When power fails, a pin drops beside a robot joint's motor shaft and must catch a disc turning with it. The disc is the slipping member of a friction clutch. 6,000 a year.

- Shaft journal: 23.7 mm, on which the disc turns freely when it slips.
- Bronze friction washers, 24 mm inside and 31 mm outside, press on both faces.
- Pin: 4 mm across, parallel to the shaft, its centre on radius 22.8. Its tip waits 0.8 mm above the disc's upper face and drops 2.5 mm. From that face to full depth takes about 2.5 ms.
- The pin must catch at up to 3,030 rpm. The blow is estimated at 1.7 kN.
- From rest, the shaft may turn at most a quarter turn before it is held.
- Fixed posts stand outside radius 24.9.
- It runs dry, at up to 80 °C.

A quarter turn at most means at least four teeth. The time for the pin to drop argues against more. With four teeth 8 mm wide the pin has about 59° of free gap, 3.3 ms at 3,030 rpm, against the 2.5 ms it needs. Eight such teeth would leave 0.8 ms.

The pin falls at any moment, though. At 3,030 rpm it reaches full depth in one gap only if it passes the upper face in the first 0.8 ms of it; later, the next tooth meets it part way down. If it lands on a tooth, it starts again from rest and is only about half the disc's thickness deep when the next flank comes. Whether so shallow a catch holds at full speed must be tried before the disc is released.

The pin meets a tooth's flank 3.9 mm from its root. At 1.5 mm thick that gives 1,700 N × 3.94 mm / 16 mm³, about 420 MPa. Hardened spring steel strip carries this, and a laser cuts it flat without a press tool. Roots are rounded to 2 mm to spread the stress. The disc is then tumbled and phosphated.

At 1.5 mm the disc is also thinner than the 1.7 mm the pin enters, so the whole flank bears once the pin is fully down.

The body is 37 mm across and fully backs the 31 mm washers. The tips end at radius 23.5, 1.4 mm inside the posts. The 24 mm bore leaves 0.15 mm all round on the journal.

The part in CadQuery (millimetres):

```python
"""Brake star. The disc of a slip clutch: gripped between the friction washers, it slips when the pin stops it at speed."""

import math
import cadquery as cq

EDGE = 0.3
JOURNAL_R = 12
STAR_T = 1.5
STAR_ROOT_R, STAR_TIP_R, STAR_TEETH, STAR_TOOTH_W = 18.5, 23.5, 4, 8  # 1.7 kN at a stop from full speed: 420 MPa in a tooth, 470 in the pin

teeth = (
    cq.Workplane("XY")
    .polarArray(STAR_ROOT_R, 180 / STAR_TEETH, 360, STAR_TEETH)
    .rect(STAR_ROOT_R, STAR_TOOTH_W)
    .extrude(STAR_T)
)
star = (
    cq.Workplane("XY")
    .circle(STAR_ROOT_R)
    .extrude(STAR_T)
    .union(teeth)
    .intersect(cq.Workplane("XY").circle(STAR_TIP_R).extrude(STAR_T))
)
for r, radius in ((STAR_ROOT_R, 2), (STAR_TIP_R, EDGE)):
    star = (
        star.edges("|Z")
        .filter(lambda e: abs(math.hypot(e.Center().x, e.Center().y) - r) < 0.01 and abs(e.Center().y) > 0.01)
        .fillet(radius)
    )

result = star.cut(cq.Workplane("XY").circle(JOURNAL_R).extrude(STAR_T))
```
